- The driven half of a toy car's differential: it takes the gearbox's output and turns the bevel gears inside.
- Datum: wheel axle, z = 0 at the joint with the other half; mm.
- Driving gear: acetal, 17 teeth, module 0.6, shift +0.4, 22.5 from the axle, z = 9.7 to 15.2. Reduction 3.41 to 1.
- Its larger wheel starts at z = 15.2 and passes over this part.
- Bearing: 7.76 bore at z = 26.1, widening inward by 0.75 degrees a side to z = 20.2; thrust face at z = 26.4.
- Inside: side gear with its back at z = 9.1; two planets with backs 8.9 from the axle, on a 2 × 22 cross pin at z = 0; 4 mm half shaft.
- Other half: two 2.2 × 8 tapping screws at 13.5 from the axle, square to the cross pin, in 4.2 × 1.1 recesses; 3 mm of plastic under their heads.
- Case: radius 18.3.
- Stall torque 0.18 N m; greased; 100,000 a year.

The ratio and centre distance give 58 teeth. A shift of −0.4 matches the driving gear's +0.4, so the teeth engage to full depth at 22.5 mm. At stall they carry 0.18 / 0.0174 = 10 N over 4.5 mm of shared width.

Gear, cup and journal are one PA6 moulding: tough, and a good partner for the acetal gear. The mould parts at the gear's inner face, so teeth and journal form in the same half and run true to each other.

The gear is 5 mm wide and ends at z = 14.2, which leaves 1 mm to the wheel that passes over it. Behind the teeth it is thinned to a 1.6 mm web. Four ribs tie the journal to that web.

The cup has a flat behind each planet and half of the cross pin's seat. Two lugs carry hollow spigots, which centre the other half and take its screws. The gate sits in a 0.6 mm well in the journal's end, so its stub can't rub on the thrust face.

The model, in FreeCAD:

```python
"""Carrier."""

import math

import FreeCAD as App
import Part
from FreeCAD import Vector

DRAFT = 0.75  # degrees
SLOPE = math.tan(math.radians(DRAFT))
ROOT_R = 0.6  # inside corners
LEAD_IN = 0.3
GAP = 0.1  # between mouldings that lie side by side
MODULE, FINAL_MODULE = 0.5, 0.6  # first and second stage
PRESSURE_ANGLE = 20
BACKLASH = 0.05  # off each tooth of the first stage; it grows with the module
FINAL_TEETH = 58
COUNTER_SHIFT = 0.4  # taken off the final gear, so the teeth engage to their full depth
GEAR_WEB, GEAR_RIM = 1.6, 1.5
FINAL_W = 5
GATE_WELL_D, GATE_WELL_H = 2, 0.6  # each moulded gear is gated in a well, which keeps the stub under its thrust face
GUSSET_T = 1.2
LID_SCREW = (2.2, 8)
PILOT = 0.8  # of the screw's diameter
SPIGOT_D, SPIGOT_H = 4, 1
DOWEL_D = 2
PLANET_BACK = 9
CUP_R, CUP_WALL, CUP_Z = 11.3, 1.5, 9.2
THRUST_PLAY = 0.1  # behind the side gear; behind each planet it counts twice, less the draft
HUB_D, HUB_Z, SLEEVE_Z, SLEEVE_BORE = 7.6, 26.1, 17, 4.2
HUB_RIBS, HUB_RIB_R = 4, 9
CROSS_PIN_L, PAD_D = 22, 5.4
LUG_AT, LUG_D = 13.5, 5.6

ORIGIN, UP = Vector(0, 0, 0), Vector(0, 0, 1)


def drafted(start, end, radius, x=0, edge=0):
    """A round prism from z = start, narrowing by the draft to z = end, where its edge may be rounded."""
    height = abs(end - start)
    solid = Part.makeCone(radius, radius - SLOPE * height, height, Vector(x, 0, start), Vector(0, 0, end - start))
    if edge:
        solid = solid.makeFillet(edge, [e for e in solid.Edges if abs(e.CenterOfMass.z - end) < 0.01])
    return solid


def socket(floor, mouth, radius):
    """A drafted round that has its size at its floor."""
    height = mouth - floor
    return Part.makeCone(radius, radius + SLOPE * height, height, Vector(0, 0, floor))


def slot_line(reach, radius, z):
    """The outline of a slot along x, with its end centres at -reach and reach."""
    return Part.Wire([
        Part.Arc(Vector(reach, -radius, z), Vector(reach + radius, 0, z), Vector(reach, radius, z)).toShape(),
        Part.makeLine(Vector(reach, radius, z), Vector(-reach, radius, z)),
        Part.Arc(Vector(-reach, radius, z), Vector(-reach - radius, 0, z), Vector(-reach, -radius, z)).toShape(),
        Part.makeLine(Vector(-reach, -radius, z), Vector(reach, -radius, z)),
    ])


def slot_socket(floor, mouth, reach, radius):
    """A drafted slot that has its size at its floor."""
    wide = radius + SLOPE * (mouth - floor)
    return Part.makeLoft([slot_line(reach, radius, floor), slot_line(reach, wide, mouth)], True, True)


def bar(half_width, half_length, start, end, angle):
    """A straight bar across the axis, narrowing by the draft from z = start to z = end."""
    narrow = half_width - SLOPE * (end - start)
    section = [(-half_width, start), (half_width, start), (narrow, end), (-narrow, end), (-half_width, start)]
    face = Part.Face(Part.makePolygon([Vector(-half_length, y, z) for y, z in section]))
    return face.extrude(Vector(2 * half_length, 0, 0)).rotated(ORIGIN, UP, angle)


def turned(*points):
    """The solid of revolution about z of a polygon of (radius, z)."""
    outline = Part.makePolygon([Vector(r, 0, z) for r, z in points + points[:1]])
    return Part.Face(outline).revolve(ORIGIN, UP, 360)


def pilot_hole(y, screw, mouth, depth):
    """A blind hole for a tapping screw, with a lead-in."""
    r = PILOT * screw[0] / 2 + SLOPE * screw[1] / 3
    hole = turned((0, 0), (r + LEAD_IN, 0), (r, LEAD_IN), (r - SLOPE * depth, depth), (0, depth))
    return hole.translated(Vector(0, y, mouth))


def half_tooth(radius, teeth, module, shift=0.0):
    """Half the angle that an involute tooth takes at that radius, in degrees."""
    pitch, pressure = teeth * module / 2, math.radians(PRESSURE_ANGLE)
    here = math.acos(pitch * math.cos(pressure) / radius)
    thickness = module * (math.pi / 2 + 2 * shift * math.tan(pressure)) - BACKLASH * module / MODULE
    return math.degrees(thickness / (2 * pitch) + math.tan(pressure) - pressure - math.tan(here) + here)


def tooth_flank(teeth, module, shift=0.0):
    """A flank from root to tip as (radius, half angle)."""
    pitch = teeth * module / 2
    root, tip = pitch + (shift - 1.25) * module, pitch + (shift + 1) * module
    return [(r, half_tooth(r, teeth, module, shift)) for r in (root, (root + tip) / 2, tip)]


def toothed(teeth, flank, z):
    """A gear's outline, with a tooth on +x."""
    def at(radius, angle):
        return Vector(radius * math.cos(math.radians(angle)), radius * math.sin(math.radians(angle)), z)

    edges, pitch = [], 360 / teeth
    (root, foot), (tip, _) = flank[0], flank[-1]
    for k in range(teeth):
        rise = [at(r, k * pitch - angle) for r, angle in flank]
        fall = [at(r, k * pitch + angle) for r, angle in reversed(flank)]
        edges.append(Part.Arc(*rise).toShape())
        edges.append(Part.Arc(rise[-1], at(tip, k * pitch), fall[0]).toShape())
        edges.append(Part.Arc(*fall).toShape())
        edges.append(Part.Arc(fall[-1], at(root, (k + 0.5) * pitch), at(root, (k + 1) * pitch - foot)).toShape())
    return Part.Wire(edges)


def carrier_room():
    """The bevel gears' room in half of the carrier, with a flat behind each planet."""
    between = bar(PLANET_BACK + THRUST_PLAY, CUP_R, 0, CUP_Z, 90)
    return drafted(0, CUP_Z, CUP_R - CUP_WALL, edge=ROOT_R).common(between)


def carrier_hub():
    """The ribbed journal that runs in a carrier bush. Its end is relieved round the half shaft."""
    floor = CUP_Z + GEAR_WEB
    hub = turned((0, floor), (HUB_D / 2 + SLOPE * (HUB_Z - floor), floor), (HUB_D / 2, HUB_Z - LEAD_IN), (HUB_D / 2 - LEAD_IN, HUB_Z), (0, HUB_Z))
    start = floor - GAP
    rib_room = turned((0, start), (HUB_RIB_R, start), (HUB_RIB_R, floor), (HUB_D / 2, SLEEVE_Z), (0, SLEEVE_Z))
    for k in range(HUB_RIBS // 2):  # each bar makes two opposite ribs
        blade = bar(GUSSET_T / 2, HUB_RIB_R + GUSSET_T, start, SLEEVE_Z, 360 * (k + 0.5) / HUB_RIBS)
        hub = hub.fuse(blade.common(rib_room))
    return hub.removeSplitter().cut(socket(SLEEVE_Z, HUB_Z, SLEEVE_BORE / 2 + GAP))


def carrier_bores():
    """The half shaft's bore and the cross pin's seat."""
    bore = SLEEVE_BORE / 2
    seat = Part.makeCylinder(DOWEL_D / 2, CROSS_PIN_L + 2 * GAP, Vector(-CROSS_PIN_L / 2 - GAP, 0, 0), Vector(1, 0, 0))
    return [turned((0, CUP_Z), (bore + LEAD_IN, CUP_Z), (bore, CUP_Z + LEAD_IN), (bore, SLEEVE_Z), (0, SLEEVE_Z)), seat]


flank = tooth_flank(FINAL_TEETH, FINAL_MODULE, -COUNTER_SHIFT)
carrier = Part.Face(toothed(FINAL_TEETH, flank, CUP_Z)).extrude(Vector(0, 0, FINAL_W))
rim_inside = (FINAL_TEETH / 2 - 1.25) * FINAL_MODULE - GEAR_RIM
carrier = carrier.cut(drafted(CUP_Z + FINAL_W, CUP_Z + GEAR_WEB, rim_inside, edge=ROOT_R))

# The cup, the pads at the cross pin's ends, and the lugs
cup = socket(0, CUP_Z, CUP_R)
pads = slot_socket(0, CUP_Z, CROSS_PIN_L / 2 - 1, PAD_D / 2)
lugs = slot_socket(0, CUP_Z, LUG_AT, LUG_D / 2).rotated(ORIGIN, UP, 90)
for solid in (cup, pads, lugs, carrier_hub()):
    carrier = carrier.fuse(solid).removeSplitter()

for hollow in [carrier_room(), *carrier_bores()]:
    carrier = carrier.cut(hollow)

# The gate's place is half way across the hub's end
carrier = carrier.cut(drafted(HUB_Z, HUB_Z - GATE_WELL_H, GATE_WELL_D / 2, x=(HUB_D + SLEEVE_BORE) / 4))

for y in (LUG_AT, -LUG_AT):
    # A hollow peg round a screw, which locates the next moulding
    spigot = Part.makeCone(SPIGOT_D / 2, SPIGOT_D / 2 - GAP, SPIGOT_H, Vector(0, y, 0), Vector(0, 0, -1))
    carrier = carrier.fuse(spigot).removeSplitter()
    carrier = carrier.cut(pilot_hole(y, LID_SCREW, -SPIGOT_H, CUP_Z + SPIGOT_H))

result = carrier.removeSplitter()
Part.show(result)
```
